Design the closed end of the cylinder that shuts the jaws. It must seal the tube, stop the piston at the end of its stroke and pass the whole thrust to a mounting eye.

From the tube's end face: the tube is 70 mm bore and 80 mm outside, its outer edge has a 3.5 mm bevel for the weld, and an 8 mm oil hole enters its wall with its centre 16 mm in. The piston arrives with a 56 mm nose, 10 mm long. The eye is a 50 mm wide plate that is joined to the outer face; its pin is 32 mm from that face and should be no more than 40 mm from the tube's end.

Pressure reaches 230 bar, which is 88 kN, and changes with every grip. One per machine, so 100 a year.

At 230 bar the joint to the tube matters most. The base is turned from S355, the same steel as the tube, and welded on. Its rim has a 3.5 mm bevel to make a V with the tube's end. On a mean diameter of 76.5 mm that weld has 840 mm², so 88 kN puts 105 MPa on it. The tube pulls that hard only when the piston is run out against its far stop; on a stem, the eye takes the thrust straight from the base.

But the V leaves 1.5 mm of the 5 mm wall. Unfused, that is a ready-made crack, and the seam would be good for only some 80,000 such pulls. The weld must therefore be run through the whole wall into the spigot, and a trial piece cut open to prove it. It then has 1,180 mm² and carries 75 MPa, which is good for over a million.

A 69.9 mm spigot centres the base in the bore. It is 12 mm long and ends exactly where the 8 mm oil hole begins. The piston can land on it without covering the port, and oil enters round the piston's nose.

Outside the tube the base is 6 mm thick, and with the spigot it is a solid 18 mm. The eye holds it along a line across the middle, and the oil bends each half about that line: 44 kN at 14.9 mm is 660 N m. On a section 70 mm wide and 18 mm deep that is about 175 MPa, and S355 of this size yields at over 300 MPa. The pin then lies 38 mm from the tube's end, inside the 40 mm allowed. The outer edge has a 2 mm chamfer.

CAD program (build123d, mm):

```python
"""Grapple base."""

from collections import namedtuple
from build123d import *

PLAY = 0.1  # off the spigot's diameter
Thread = namedtuple("Thread", "d pitch core")
G38 = Thread(16.66, 1.337, 15.25)
M24F = Thread(24, 2, 22)
Size = namedtuple("Size", "bore outer rod pin eye_r eye_w foot cap piston stub port boss way")
BIG = Size(70, 80, 40, 35, 27, 50, 32, 6, 28, M24F, G38, 25, 8)
BEVEL = 3.5
SPIGOT = 12


def spin(profile, mode=Mode.ADD, at=Plane.XY):
    """A profile of (diameter, z), revolved."""
    points = [at.from_local_coords((d / 2, 0, z)) for d, z in profile]
    revolve(Face(Wire.make_polygon(points)), Axis(at.origin, at.z_dir), mode=mode)


s = BIG

with BuildPart() as p:
    spin([(0, -s.cap), (s.outer - 4, -s.cap), (s.outer, 2 - s.cap), (s.outer, -BEVEL), (s.outer - 2 * BEVEL, 0), (s.bore - PLAY, 0),
          (s.bore - PLAY, SPIGOT - 0.5), (s.bore - PLAY - 1, SPIGOT), (0, SPIGOT)])

result = p.part
```
